This part joins a placement head to the four rail carriages and the linear motor coil that move it along a beam. From the middle of their common face, the carriages sit 85 mm to either side and 60 mm up and down, with M4 threads on 26 mm squares; the coil, flush with them, has M5 threads on 100 x 50 mm, a read head has two M3 threads 18 mm apart, 60 mm right and 89 mm up, a cable bracket with two M4 screws 24 mm apart sits 15 mm right and 93 mm up, and the head lies on the far side, hung on an edge 102 mm up and held by four M6 screws on 212 x 56 mm about the same middle. Magnets pull the coil toward the beam with 950 N over a 0.5 mm air gap, and at each end a 6 mm plunger, taking 80 J in 15 mm, strikes 120 mm out and 6 mm toward the head; 120 are needed a year.

Carriages, coil, read head and placement head meet at this plate, so it is one flat piece, 240 x 184 x 12 mm, milled from 6061-T6 plate and anodised.

The head lies flat against the front, so no screw head may stand proud there. An M4 head sunk 4.5 mm leaves 7.5 mm under it, which makes 12 mm. The head's own four M6 threads go right through.

The coil's screws pull 35 mm inside the carriage rows. As a beam 120 mm long the plate bends by 475 x 35 x (3 x 120² - 4 x 35²)/(24 x 69,000 x 34,560) = 0.011 mm. The carriages hold it only near its corners, so it also bends over the 170 mm between them, by 475 x 35 x (3 x 170² - 4 x 35²)/(24 x 69,000 x 26,496) = 0.031 mm. Together that is about 0.042 mm, little beside the 0.5 mm air gap.

The side edges are the end stops. If it brakes evenly, the plunger meets the middle of the 12 mm edge with 80/0.015 = 5,300 N on 28 mm², or 190 MPa, under the alloy's yield of about 275 MPa.

The model, in build123d:

```python
"""Carriage plate. The middle of the carriages' common face lies at (0, 73, 1140), with +x to the right and +z up. The plate's front, where the head lies, faces +y, here called BACK."""

from typing import NamedTuple
from build123d import *

RIGHT = (1, 0, 0)
BACK = (0, 1, 0)
FRONT = (0, -1, 0)
UP = (0, 0, 1)
PITCH = {3: 0.5, 4: 0.7, 5: 0.8, 6: 1, 8: 1.25, 10: 1.5, 16: 2, 20: 2.5, 30: 3.5}
CLEARANCE = {3: 3.4, 4: 4.5, 5: 5.5, 6: 6.6, 8: 9, 10: 11, 16: 17.5}
CAP_HEAD = {3: (5.5, 2.5), 4: (7, 3), 5: (8.5, 4), 6: (10, 5), 8: (13, 6), 10: (16, 8), 16: (24, 14)}  # across, key


class Screws(NamedTuple):
    """A set of like screws: the heads bear at seats and face out, grip is what they clamp, sink the counterbore's depth."""
    d: int
    length: int
    grip: float
    out: tuple
    seats: list
    sink: float = 0
    head: str = "Cap"


class Guide(NamedTuple):
    """Catalogue sizes of a profile rail and its carriage."""
    rail_w: float
    rail_h: float
    waist: float
    screw: int
    sink: float
    high: float
    gap: float
    wide: float
    long: float
    steel: float
    holes: float
    deep: float


def about(half, middle=0):
    return (middle - half, middle + half)


def mid(span):
    return (span[0] + span[1]) / 2


def row(count, pitch, middle=0):
    return [middle + (k - (count - 1) / 2) * pitch for k in range(count)]


def grid(xs, ys, zs):
    xs, ys, zs = (v if isinstance(v, (list, tuple)) else [v] for v in (xs, ys, zs))
    return [(x, y, z) for x in xs for y in ys for z in zs]


BRIDGE_TOP = 1000
GUIDE_15 = Guide(15, 15, 11, 4, 5.3, 28, 4.3, 34, 61.4, 39.4, 26, 5)
MOTOR_H = 40
COIL_HOLES = 50
SEAT = 2  # depth of a milled seat whose flank locates what is screwed into it
SADDLE_Z = (BRIDGE_TOP + MOTOR_H, BRIDGE_TOP + MOTOR_H + 20)
BEAM_Y = 45
BEAM_Z = (SADDLE_Z[1], 1220)
BEAM_MID = mid(BEAM_Z)
X_RAILS_Z = about(60, BEAM_MID)
X_CARRIAGES = about(85)
X_COIL_ROWS = row(2, 100)
PLATE_X, PLATE_Y, PLATE_Z = 120, (BEAM_Y + GUIDE_15.high, BEAM_Y + GUIDE_15.high + 12), (1058, 1242)
X_READ_X = 60
CHAIN_END = 30
BRACKET_T = 3
X_CARRIAGE_SCREWS = Screws(4, 12, 7.5, BACK, [p for x in X_CARRIAGES for z in X_RAILS_Z for p in grid(row(2, GUIDE_15.holes, x), PLATE_Y[0] + 7.5, row(2, GUIDE_15.holes, z))], 4.5)
X_COIL_SCREWS = Screws(5, 12, 6, BACK, grid(X_COIL_ROWS, PLATE_Y[0] + 6, row(2, COIL_HOLES, BEAM_MID)), 6)
X_READ_SCREWS = Screws(3, 10, 5, BACK, grid(about(9, X_READ_X), PLATE_Y[0] + 5, BEAM_Z[1] + 9), 7)
X_BRACKET_SCREWS = Screws(4, 10, BRACKET_T, FRONT, grid(about(12, CHAIN_END / 2), PLATE_Y[0] - BRACKET_T, PLATE_Z[1] - 9), head="Button")
HEAD_Y = (PLATE_Y[1] - SEAT, PLATE_Y[1] + 10)
HEAD_SCREWS = Screws(6, 20, 10, BACK, grid(about(106), HEAD_Y[1], about(28, BEAM_MID)))
CUT = Mode.SUBTRACT
LOW = (Align.CENTER, Align.CENTER, Align.MIN)


def boss(places, way, d, length, mode=Mode.ADD):
    with Locations(*[Plane(p, z_dir=way).location for p in places]):
        Cylinder(d / 2, length, align=LOW, mode=mode)


def drill(places, way, d, depth):
    boss(places, way, d, depth, CUT)


def outline(points):
    """A sketch through (u, v) or (u, v, corner radius)."""
    with BuildSketch() as shape:
        Polygon(*[p[:2] for p in points], align=None)
        for u, v, radius in (p for p in points if len(p) == 3 and p[2]):
            fillet(shape.vertices().sort_by_distance((u, v, 0))[0], radius)
    return shape.sketch


def oblong(u, v, radius=0):
    return outline([(u[0], v[0], radius), (u[1], v[0], radius), (u[1], v[1], radius), (u[0], v[1], radius)])


def prism(axis, span, sketch, mode=Mode.ADD):
    """Extrudes a sketch over a span of an axis. Its (u, v) are (y, z) along X, (x, z) along Y and (x, y) along Z."""
    plane, way = {"X": (Plane.YZ, RIGHT), "Y": (Plane.XZ, BACK), "Z": (Plane.XY, UP)}[axis]
    extrude(Pos(Vector(way) * min(span)) * (plane * sketch), abs(span[1] - span[0]), dir=way, mode=mode)


def under(screws, depth):
    return [tuple(Vector(p) - Vector(screws.out) * depth) for p in screws.seats]


def clear(*sets):
    """Clearance holes and counterbores for screws that pass through the part."""
    for s in sets:
        drill(under(s, s.grip), s.out, CLEARANCE[s.d], s.grip)
        if s.sink:
            drill(s.seats, s.out, CAP_HEAD[s.d][0] + 1, s.sink)


def tap(*sets):
    """Tapped holes: the thread runs 1.5 pitches past the screw's tip, and the core hole 2 more."""
    for s in sets:
        pitch, way = PITCH[s.d], -Vector(s.out)
        drill(under(s, s.grip), way, s.d, s.length - s.grip + 1.5 * pitch)
        drill(under(s, s.grip), way, round(s.d - pitch, 1), s.length - s.grip + 3.5 * pitch)


def tap_through(thickness, *sets):
    for s in sets:
        drill(under(s, s.grip), -Vector(s.out), s.d, thickness)


with BuildPart() as plate:
    prism("Y", PLATE_Y, oblong(about(PLATE_X), PLATE_Z, 6))
    clear(X_CARRIAGE_SCREWS, X_COIL_SCREWS, X_READ_SCREWS)
    tap(X_BRACKET_SCREWS)
    tap_through(PLATE_Y[1] - PLATE_Y[0], HEAD_SCREWS)

result = plate.part
```
